A servo swings the brush head of an aquarium cleaner from side to side. This part joins the two. Distances are downwards from the servo's axis.
1. The servo's horn is a flat disc of 12 mm. It has M1.6 threads 4.2 mm above and below the axis, and an M2 screw in the middle.
2. The head has a slot 9.5 mm wide that ends at 33.7 mm. Two M2 screws come through it from behind, at 23 and 30 mm, and there's no room for nuts.
3. From the horn's face to the back of the head's motor there are 2.8 mm.
4. The brush ends at 169.5 mm. When the cleaner is lifted out, that end may be knocked with 5 N square to the horn's face, and the part mustn't stay bent.
5. It hangs in damp air over the water.

We build one.

The knock decides this part. It bends the arm about its thin side, and only 2.8 mm of thickness is available. The worst section is at the lower horn screw, 165.3 mm from the brush's end: 5 x 165.3 = 826 N mm. In 2.5 mm sheet, 9 mm wide less a 1.8 mm hole, that gives 826/7.5 = 110 MPa. Stainless 304 yields at about twice that, and it stands the damp. A 2 mm sheet would reach 172 MPa, too close for my liking.

The outline is a 12 mm disc that matches the horn, with a strip 9 mm wide down to 33.5 mm and 2 mm corner radii, so it slips into the head's slot. A laser cuts it from flat sheet. The holes are smaller than the sheet is thick, so they're drilled.

The head's screws can't have nuts, so the holes at 23 and 30 mm are threaded M2. The thickness gives them six turns.

The model, in FreeCAD:

```python
"""Swing arm. Its back lies on z = 0. Three screws hold it on horn and servo, and two more hold the head on it."""

import math

import FreeCAD as App
import Part
from FreeCAD import Vector

M2_HOLE = 2.2
N20_SCREW_HOLE = 1.8
HORN_D = 12  # the servo's disc horn, behind the swing arm
HORN_SCREWS = (0, 4.2), (0, -4.2)  # its two M1.6 threads, in line with the arm
SWING_ARM = 9, 33.5, 2.5  # width, reach and thickness; its lower half lies behind the brush motor
SWING_ARM_R = 2
SWING_ARM_SCREWS = 23, 30  # M2 threads for the head, from the axis


def swing_arm_plan():
    """It points to -y."""
    width, reach, _ = SWING_ARM
    x = width / 2
    neck_y = -math.sqrt((HORN_D / 2) ** 2 - x**2)  # where the sides meet the disc
    right, left = Vector(x, neck_y, 0), Vector(-x, neck_y, 0)
    disc = Part.Arc(right, Vector(0, HORN_D / 2, 0), left).toShape()
    sides = Part.makePolygon([left, Vector(-x, -reach, 0), Vector(x, -reach, 0), right])
    return Part.Face(Part.Wire([disc] + sides.Edges))


def hole(x, y, radius):
    return Part.makeCylinder(radius, SWING_ARM[2] + 2, Vector(x, y, -1))


arm = swing_arm_plan().extrude(Vector(0, 0, SWING_ARM[2]))
corners = [e for e in arm.Edges if e.BoundBox.ZLength > SWING_ARM[2] / 2]
arm = arm.makeFillet(SWING_ARM_R, corners)

holes = [hole(0, 0, M2_HOLE / 2)]
holes += [hole(x, y, N20_SCREW_HOLE / 2) for x, y in HORN_SCREWS]
holes += [hole(0, -reach, 1) for reach in SWING_ARM_SCREWS]

result = arm.cut(holes)
Part.show(result)
```
